Please close the gear case of a robot cleaner's wheel arm. Each robot has a left case and a right one, mirror images about y = 0: 200,000 covers a year.

Datum: pivot axis x = y = 0, x toward the axle, z outward. The case ends at z = 19; its outline wraps circles of 17 mm radius at x = 0 and 23 mm at x = 62.8. Screws, 2.2 mm: (−7.7, ±11) and (82.2, ±16.3), the latter two in 6 mm bosses that stand out from this outline.

The arm's outer pivot bearing is 8.2 mm in bore, from z = 23 to 25.7. The 6 mm axle runs in a 10 mm bush from z = 19 to 25, which takes up to 59 N at stall. Gear pins of 3 mm end at z = 19 (x = 18) and z = 21 (x = 38.8); the gears on them end at z = 13.5 and 18.8. Moulding stubs may stand on the gears at 3.3 mm radius, and on the axle's gear at 7 mm. The wheel's rim starts at z = 24, its hub at z = 26.5.

Since the two cases mirror about y = 0, I make the cover symmetrical about that line. One mould then serves both sides.

It is a 2 mm ABS plate, injection moulded. An 8 mm trunnion, cored out to keep its wall even, stands on an 11 mm shoulder and reaches z = 26.5, right through the pivot bearing. The bush is pressed into a boss that ends at z = 26, 0.5 mm short of the wheel's hub; a 1 mm lip at its outer end keeps the bush from walking out. At 59 N on 6 × 6 mm the bush carries 1.6 MPa.

The first gear ends well below the plate, so a post reaches down to z = 13.7 and leaves it 0.2 mm of play. The second runs against the plate itself. Both pins end in blind holes, the one at x = 38.8 under a small cap that stays 1.5 mm clear of the wheel's rim. Ring grooves 0.5 mm deep give the moulding stubs room, so that they never rub.

CAD program (OpenSCAD, mm):

```openscad
// Arm cover.

$fn = 96;
EPS = 0.01;

WALL = 2;
RIB_DRAFT = 0.6;
LEAD_IN = 0.3;
LAND = 2.9;
PLAY = 0.2;
GRIP = 0.05;
CLEAR = 2.4;  // tapping screws
BOSS = 5;
FINE = 0.6;
COARSE = 0.8;
FACE = 5;
PINION_FACE = 5.5;
PIN_D = 3;
PIN_L = 18;
PIN_Z = [1, 3];
PIN_CAP = 1.2;
PINION_GATE_R = 3.3;
OUTPUT_GATE_R = 7;
GATE_GROOVE = [2, 0.5];
PINION = 12;
FIRST = 48;
SECOND = 40;
OUTPUT = 48;
FIRST_X = FINE * (PINION + FIRST) / 2;
SECOND_X = FIRST_X + COARSE * (PINION + SECOND) / 2;
ARM_L = SECOND_X + COARSE * (PINION + OUTPUT) / 2;
ARM_X = 96;
ARM_NOSE_R = 17;
ARM_TAIL_R = 23;
ARM_DEPTH = 19;
CASE_WALL = 1.8;
TRUNNION_D = 8;
FIRST_Z = 3;
ARM_SCREWS = [[-7.7, 11], [-7.7, -11], [ARM_L + 19.4, 16.3], [ARM_L + 19.4, -16.3]];
BUSH = [6, 10, 6];
FENDER_X = 119.5;

ARM_LOBES = [[[0, 0], ARM_NOSE_R], [[ARM_L, 0], ARM_TAIL_R]];
first_pin = [[FIRST_X, 0]];
second_pin = [[SECOND_X, 0]];
axle = [[ARM_L, 0]];
pivot = [[0, 0]];

top = ARM_DEPTH + WALL;
thrust = FIRST_Z + FACE + PINION_FACE + PLAY;
first = PIN_Z[0] + PIN_L + LEAD_IN;
second = PIN_Z[1] + PIN_L + LEAD_IN;

function slope(angle) = tan(angle);

// The outline that a band takes round circles (centre, radius) which stand in a row.
module belt(lobes) {
    hull()
        for (lobe = lobes)
            translate(lobe[0]) circle(lobe[1], $fn = 192);
}

// A profile of (radius, z) turned about upright axes.
module turned(profile, at) {
    for (p = at)
        translate(p) rotate_extrude() polygon(profile);
}

module posts(points, d, z0, z1, draft = RIB_DRAFT) {
    turned([
        [0, z0],
        [d / 2, z0],
        [d / 2 - abs(z1 - z0) * slope(draft), z1],
        [0, z1]
    ], points);
}

// Holes with a lead-in at their mouth, z0.
module bores(points, d, z0, z1, draft = 0) {
    turned([
        [0, z0 - EPS],
        [d / 2 + LEAD_IN, z0 - EPS],
        [d / 2 + LEAD_IN, z0],
        [d / 2, z0 + LEAD_IN],
        [d / 2 - (z1 - z0) * slope(draft), z1],
        [0, z1]
    ], points);
}

// Fitting bores: a straight land, reached by a drafted mouth.
module seats(points, d, z0, z1) {
    start = z1 - LAND;
    r = d / 2 + (start - z0 - LEAD_IN) * slope(RIB_DRAFT);
    turned([
        [0, z0 - EPS],
        [r + LEAD_IN, z0 - EPS],
        [r + LEAD_IN, z0],
        [r, z0 + LEAD_IN],
        [d / 2, start],
        [d / 2, z1],
        [0, z1]
    ], points);
}

// In the face that a gear runs against: room for the stub of the gear's gate.
module gate_groove(points, r, z) {
    half = GATE_GROOVE[0] / 2;
    floor_z = z + GATE_GROOVE[1];
    turned([
        [r - half, z - EPS],
        [r + half, z - EPS],
        [r + half, z],
        [r + half - 0.1, floor_z],
        [r - half + 0.1, floor_z],
        [r - half, z]
    ], points);
}

difference() {
    union() {
        translate([0, 0, ARM_DEPTH]) linear_extrude(WALL) belt(ARM_LOBES);
        posts([ARM_SCREWS[2], ARM_SCREWS[3]], BOSS + 1, ARM_DEPTH, top, 0);
        posts(pivot, TRUNNION_D + 3, top, FENDER_X - 0.7 - ARM_X);
        posts(pivot, TRUNNION_D, top, top + 5.5);
        posts(axle, BUSH[1] + 2 * CASE_WALL, top, ARM_DEPTH + BUSH[2] + 1);
        posts(first_pin, PIN_D + 3.4, ARM_DEPTH, thrust);
        posts(second_pin, PIN_D + 2 * WALL, top, second + PIN_CAP);
    }
    posts(ARM_SCREWS, CLEAR, ARM_DEPTH - EPS, top + EPS, 0);
    posts(pivot, TRUNNION_D - 3.4, ARM_DEPTH - EPS, top + 4);
    seats(axle, BUSH[1] - GRIP, ARM_DEPTH, ARM_DEPTH + BUSH[2]);
    posts(axle, BUSH[0] + 1.2, ARM_DEPTH, top + BUSH[2]);
    bores(first_pin, PIN_D + 0.15, thrust, first, RIB_DRAFT);
    bores(second_pin, PIN_D + 0.05, ARM_DEPTH, second);
    gate_groove(first_pin, PINION_GATE_R, thrust);
    gate_groove(second_pin, PINION_GATE_R, ARM_DEPTH);
    gate_groove(axle, OUTPUT_GATE_R, ARM_DEPTH);
}
```
